The wiring room at the back of a servomotor needs a lid that keeps out dust and splashing water (IP54) and comes off for service. The room is a 74 mm bore in a 90 mm square face, with four M3 threads on an 81 mm circle at the corners' angles; further out, on a 100 mm circle, lie the 8 mm counterbores of other screws, which should stay free. The shaft's tail ends level with that face and turns at 3,000 rpm, leads loop up to 0.4 mm above the face, and 600 lids are needed a year.

Because the shaft ends level with the face, a flat lid would rub on it. The cover is 3 mm thick and hollowed by 1, which clears the tail by 1 mm and the leads by 0.6, and leaves a 2 mm wall.

The seal sits on a spigot, 73.9 mm across and 5 long, so it doesn't depend on the screws' pull. Its groove is 71.6 mm in diameter: a 1.5 mm O-ring is squeezed to 1.2 in the bore, a fifth of its cord. The spigot is hollow, 67 mm inside, to leave the leads their room.

At 88 mm across, the rim stays 2 mm short of the outer screws' counterbores. An O-ring holds a lid fast, so two opposite notches under the rim, 6 mm wide and 1 deep, take a blade.

All of this is round, hence turning from 6061-T6 bar; the notches and holes are milled.

CAD program (FreeCAD, mm):

```python
"""Cover. Closes the wiring room, with an O-ring on its spigot"""

import math
import FreeCAD as App
import Part
from FreeCAD import Vector

LEAD = 0.5  # lead-in chamfers
ROOM_D = 74
COVER_D, COVER_T, COVER_WALL, COVER_SPIGOT_L, COVER_HOLLOW_D = 88, 3, 2, 5, 67
COVER_PCD = 81
COVER_HOLE_D = 3.4
COVER_GROOVE_D, COVER_GROOVE_W, COVER_GROOVE_AT = 71.6, 2, -3.5
PRY_W, PRY_H, PRY_R = 6, 1, 42  # two notches under the rim take a blade


def circle_of(radius, count, start=0):
    angles = [math.radians(start + 360 * k / count) for k in range(count)]
    return [Vector(radius * math.cos(a), radius * math.sin(a), 0) for a in angles]


def cylinder(diameter, z, height):
    return Part.makeCylinder(diameter / 2, height, Vector(0, 0, z))


def cone(bottom_d, top_d, z, height):
    return Part.makeCone(bottom_d / 2, top_d / 2, height, Vector(0, 0, z))


def band(inner_d, outer_d, z, width):
    """A ring or a groove."""
    return cylinder(outer_d, z, width).cut(cylinder(inner_d, z, width))


COVER_SCREWS = circle_of(COVER_PCD / 2, 4, 45)
SPIGOT_D = ROOM_D - 0.1

floor = COVER_T - COVER_WALL
part = cylinder(COVER_D, 0, COVER_T - LEAD).multiFuse([
    cone(COVER_D, COVER_D - 2 * LEAD, COVER_T - LEAD, LEAD),
    cylinder(SPIGOT_D, LEAD - COVER_SPIGOT_L, COVER_SPIGOT_L - LEAD),
    cone(SPIGOT_D - 2 * LEAD, SPIGOT_D, -COVER_SPIGOT_L, LEAD),
]).removeSplitter()
part = part.cut(cylinder(COVER_HOLLOW_D, -COVER_SPIGOT_L, COVER_SPIGOT_L + floor))
part = part.cut(band(COVER_GROOVE_D, ROOM_D, COVER_GROOVE_AT, COVER_GROOVE_W))

for point in COVER_SCREWS:
    part = part.cut(Part.makeCylinder(COVER_HOLE_D / 2, COVER_T, point))

notch = Part.makeBox(PRY_W, PRY_W, PRY_H, Vector(PRY_R, -PRY_W / 2, 0))
notch = notch.fuse(Part.makeCylinder(PRY_W / 2, PRY_H, Vector(PRY_R, 0, 0))).removeSplitter()
for angle in (0, 180):
    part = part.cut(notch.rotated(Vector(0, 0, 0), Vector(0, 0, 1), angle))

result = part.removeSplitter()
Part.show(result)
```
